Three shoulder drives of a small delta robot hang from this piece, which hangs under a head plate 39 mm above the drives' brackets. The head plate has a 30 mm centring bore, M6 screws on a 24 mm radius at 98, 218 and 338°, and a 5 mm hole on the same radius at 0° for a clocking pin, which is pressed into this piece. The brackets, 17 mm thick, point to 30, 150 and 270°, their middles 4.5 mm left of the radial line seen from above outward. Each has M5 threads at 25 and 65 mm from the centre and 3 mm pins at 39 and 51 mm. Motor cables rise between them, outside a 55 mm radius. Each drive can react 18 N m about its level shaft, along the bracket's thickness. The brackets must share one plane. 120 a year.

The three brackets decide the robot's accuracy, so the face that carries them is milled first, in one cut, and its six blind 3 mm pin holes are reamed in the same clamping; the piece then lies on it for the rest. It is one block of 6061, anodised.

A 10 mm plate with three lobes, 23 mm wide, covers the brackets; a 70 mm boss fills the remaining 29 mm up to the head plate and leaves the cables free. A spigot of 29.98 mm, 3 mm high, centres it, and a 5 mm hole takes the clocking pin.

Each bracket's screws are 40 mm apart, so 18 N m puts 18 / 0.04 = 450 N on each. The outer one bends its lobe over the 30 mm from the boss: 450 x 30 / (23 x 10² / 6) = 35 MPa, far below the alloy's yield.

The inner M5 screws lie under the boss, so 9.5 mm wells, 29 mm deep, reach them from above. Three blind M6 threads take the head plate's screws.

The model, in CadQuery:

```python
"""Delta base, the way up it hangs. z = 0 is the level of the drives' shafts, 40 mm below the face that carries the brackets."""

from math import ceil, cos, hypot, radians, sin
import cadquery as cq

SIDES = (-1, 1)
PITCH = {2: 0.4, 2.5: 0.45, 3: 0.5, 4: 0.7, 5: 0.8, 6: 1.0, 8: 1.25, 12: 1.75}
CLEAR = {2: 2.4, 2.5: 2.9, 3: 3.4, 4: 4.5, 5: 5.5, 6: 6.6, 8: 9.0, 12: 13.5}
COUNTERBORE = {2: (4.5, 2.5), 3: (6.0, 3.5), 4: (8.0, 4.5), 5: (9.5, 5.5), 6: (11.0, 7.0), 8: (14.0, 8.5)}  # across, deep
DOWEL, DOWEL_L = 5, 16
LEAD_IN = 0.5
TABLE_T = 15
CASTER_H = 105
CASTER_PLATE_T = 10
POST_L = 700
FRAME_Z = CASTER_H + CASTER_PLATE_T
TOP = FRAME_Z + POST_L + TABLE_T
UPRIGHT_TOP = 462
SHOULDER_Z = 1213
AZIMUTHS = (270, 30, 150)
SHOULDER_R = 45
BRACKET = 80
BRACKET_Y = (-4, 13)
BRACKET_SCREW = 20
BRACKET_DOWEL = 6
BRACKET_MID = sum(BRACKET_Y) / 2
PIN_D = 3
BASE_T, BASE_BOSS, BASE_REACH, BASE_SPIGOT, BASE_SCREW_R = 10, 70, 80, 30, 24
BASE_Z, BASE_TOP = BRACKET / 2, TOP + UPRIGHT_TOP - SHOULDER_Z


def around(points, turn=0):
    """The points of one lobe, repeated on all three."""
    angles = [radians(azimuth + turn) for azimuth in AZIMUTHS]
    return [(x * cos(a) - y * sin(a), x * sin(a) + y * cos(a)) for a in angles for x, y in points]


BRACKET_SPOTS = [(SHOULDER_R + side * BRACKET_SCREW, BRACKET_MID) for side in SIDES]
BRACKET_DOWELS = [(SHOULDER_R + side * BRACKET_DOWEL, BRACKET_MID) for side in SIDES]
BASE_SPOTS = around([(BASE_SCREW_R, 0)], 68)
BASE_DOWEL = [(BASE_SCREW_R, 0)]


def rods(points, z, d, height):
    """Round bars that start at z and go up, or down if the height is negative."""
    return cq.Workplane("XY", origin=(0, 0, z)).pushPoints(points).circle(d / 2).extrude(height)


def tapped(body, points, z, m, engaged):
    """A blind thread for a screw that goes in so far, with the tap drill's hole beyond it."""
    thread = ceil(engaged + 1.5 * PITCH[m])
    drill = round((m - PITCH[m]) * 20) / 20
    return body.cut(rods(points, z, m, -thread)).cut(rods(points, z, drill, -(thread + ceil(2 * PITCH[m]))))


def lobed(hub_r, x0, x1, y0, y1, inner_r, corner):
    """A round hub with three lobes, one toward each arm."""
    lobe = (
        cq.Workplane("XY")
        .box(x1 - x0, y1 - y0, BASE_T, centered=False)
        .edges("|Z and >X")
        .chamfer(corner)
        .translate((x0, y0, 0))
    )
    plate = cq.Workplane("XY").circle(hub_r).extrude(BASE_T).rotate((0, 0, 0), (0, 0, 1), AZIMUTHS[0])
    for azimuth in AZIMUTHS:
        plate = plate.union(lobe.rotate((0, 0, 0), (0, 0, 1), azimuth))
    return (
        plate.edges("|Z")
        .filter(lambda e: hypot(e.Center().x, e.Center().y) < hub_r + 0.1)
        .fillet(inner_r)
    )


plan = lobed(BASE_BOSS / 2 + 4, 10, BASE_REACH, BRACKET_Y[0] - 3, BRACKET_Y[1] + 3, 10, 4)
spigot = rods([(0, 0)], BASE_TOP, BASE_SPIGOT - 0.02, 3).faces(">Z").edges().chamfer(LEAD_IN)
base = (
    plan.translate((0, 0, BASE_Z))
    .union(rods([(0, 0)], BASE_Z, BASE_BOSS, BASE_TOP - BASE_Z))
    .union(spigot)
    .cut(rods([(0, 0)], BASE_TOP + 3, 14, -(BASE_TOP + 3 - BASE_Z)))
    .cut(rods(around(BRACKET_SPOTS), BASE_Z + BASE_T, CLEAR[5], -BASE_T))
    .cut(rods(around(BRACKET_SPOTS[:1]), BASE_TOP, COUNTERBORE[5][0], -(BASE_TOP - BASE_Z - BASE_T)))
    .cut(rods(around(BRACKET_DOWELS), BASE_Z, PIN_D, 6))
)
base = tapped(base, BASE_SPOTS, BASE_TOP, 6, 12)
base = base.cut(rods(BASE_DOWEL, BASE_TOP, DOWEL, -(DOWEL_L / 2 + 1)))

result = base
```
